We need a knob for the fine rotation of a wafer chuck, turned by fingertips, one turn for 0.83°. 150 a year, for a clean room where everything is wiped down.

It goes on a screw that ends in a plain shaft of 8 mm. Datum is the front face of the screw's collar, which is 12 mm across and 3 mm thick; a fixed flange lies right behind the collar. The shaft projects 49 mm from the datum. It has two flats at 90° to each other, 0.5 mm deep and 6 mm long, centred 44 mm out.

A plate lies 21.5 mm below the shaft's axis and reaches 50.5 mm forward of the datum, so fingers can't get round a knob above it. With the stage moved to the rear, a second plate runs under the whole knob, 34 mm below the axis. Someone may lean on the knob's end with 150 N. For the sake of the screw's bushes, keep that end within 90 mm of the datum. The screw has its own thrust bearings, so the knob has to pass on torque only.

Fingers need room all round the grip, and above the plate there is none: a 35 mm head would clear it by 4 mm. I therefore put the head on a long barrel. It begins 65.5 mm in front of the collar, 15 mm beyond the plate's edge, and ends at 83.5 mm, inside the 90 mm limit. Over the second plate 16.5 mm stay free below the head, room for a fingertip.

The knob is turned from 303 bar and straight-knurled over 18 mm. Bare stainless steel has no coating to wear off under fingers and wipes.

A recess of 12.5 x 2.5 mm takes the collar and seats on its face. As the collar is 3 mm thick, the knob stays 0.5 mm clear of the flange. The 8 mm bore holds the shaft over its whole 49 mm, so a hand's 150 N presses on the shaft's tip with 150 x 83.5 / 49 = 256 N.

Two M4 set screws bear on the flats. Their ends sit 2.5 mm below the 28 mm barrel's surface, away from gloves.

CAD program (OpenSCAD, mm):

```openscad
// Theta knob. z = 0 is its rear end, 2.5 mm behind the datum (the front face of the screw's collar); z runs forward.

$fn = 96;

eps = 0.01;

RELIEF = 0.5;
BARREL_D = 35;
KNOB_GROOVES = [4.5, 9];
GROOVE_W = 1.8;
GROOVE_DEPTH = 0.7;
KNOB_CHAMFER = 1;
KNURL_CHAMFER = 0.5;
SET_THREAD_R = 11;
THETA_BUSH = [8, 11, 12];  // bore, diameter and length of the screw's two bushes, ISO 2795; the knob's bore is 8 too. 150 N on the knob's end is 700 N on the front bush, or 7 MPa of the 20 that it bears
COLLAR_D = 12;
COLLAR_T = 3;
THETA_KNOB_D = 35;
THETA_BARREL_D = 28;
THETA_NECK_D = 16;
THETA_KNOB_L = 86;
THETA_KNURL_L = 18;
THETA_SET = 46.5;
THETA_NECK_L = 9.5;
THETA_BARREL_CHAMFER = 2;
THETA_RECESS = [COLLAR_D + RELIEF, COLLAR_T - RELIEF];
SET_D = 4;
SET_CLEARANCE = 4.5;

THETA_SHANK = [
    [THETA_NECK_D / 2 - KNOB_CHAMFER, 0],
    [THETA_NECK_D / 2, KNOB_CHAMFER],
    [THETA_NECK_D / 2, THETA_NECK_L],
    [THETA_BARREL_D / 2 - THETA_BARREL_CHAMFER, THETA_NECK_L],
    [THETA_BARREL_D / 2, THETA_NECK_L + THETA_BARREL_CHAMFER],
    [THETA_BARREL_D / 2, THETA_KNOB_L - THETA_KNURL_L]
];
THETA_BORE_L = THETA_SET + 7;

// Outline of the knurled head, from its lower face to its upper one.
function knurled_head(d, start, end) = [
    [d / 2 - KNURL_CHAMFER, start],
    [d / 2, start + KNURL_CHAMFER],
    [d / 2, end - KNOB_CHAMFER],
    [d / 2 - KNOB_CHAMFER, end]
];

module body() {
    rotate_extrude()
        difference() {
            polygon(concat(
                [[0, 0]],
                THETA_SHANK,
                knurled_head(THETA_KNOB_D, THETA_KNOB_L - THETA_KNURL_L, THETA_KNOB_L),  // straight knurl
                [[0, THETA_KNOB_L]]
            ));
            for (groove = KNOB_GROOVES)
                translate([THETA_KNOB_D / 2 - GROOVE_DEPTH, THETA_KNOB_L - groove - GROOVE_W])
                    square([GROOVE_DEPTH + 1, GROOVE_W]);
        }
}

// Tapped from the axis to SET_THREAD_R, clear from there outwards.
module set_screw_hole(z, angle) {
    translate([0, 0, z])
        rotate([0, 90, angle]) {
            cylinder(d = SET_D, h = SET_THREAD_R + eps);
            translate([0, 0, SET_THREAD_R])
                cylinder(d = SET_CLEARANCE, h = BARREL_D / 2);
        }
}

difference() {
    body();
    // it seats on the screw's collar
    translate([0, 0, -eps])
        cylinder(d = THETA_RECESS[0], h = THETA_RECESS[1] + eps);
    translate([0, 0, -eps])
        cylinder(d = THETA_BUSH[0], h = THETA_BORE_L + eps);
    for (angle = [0, 90])
        set_screw_hole(THETA_SET, angle);
}
```
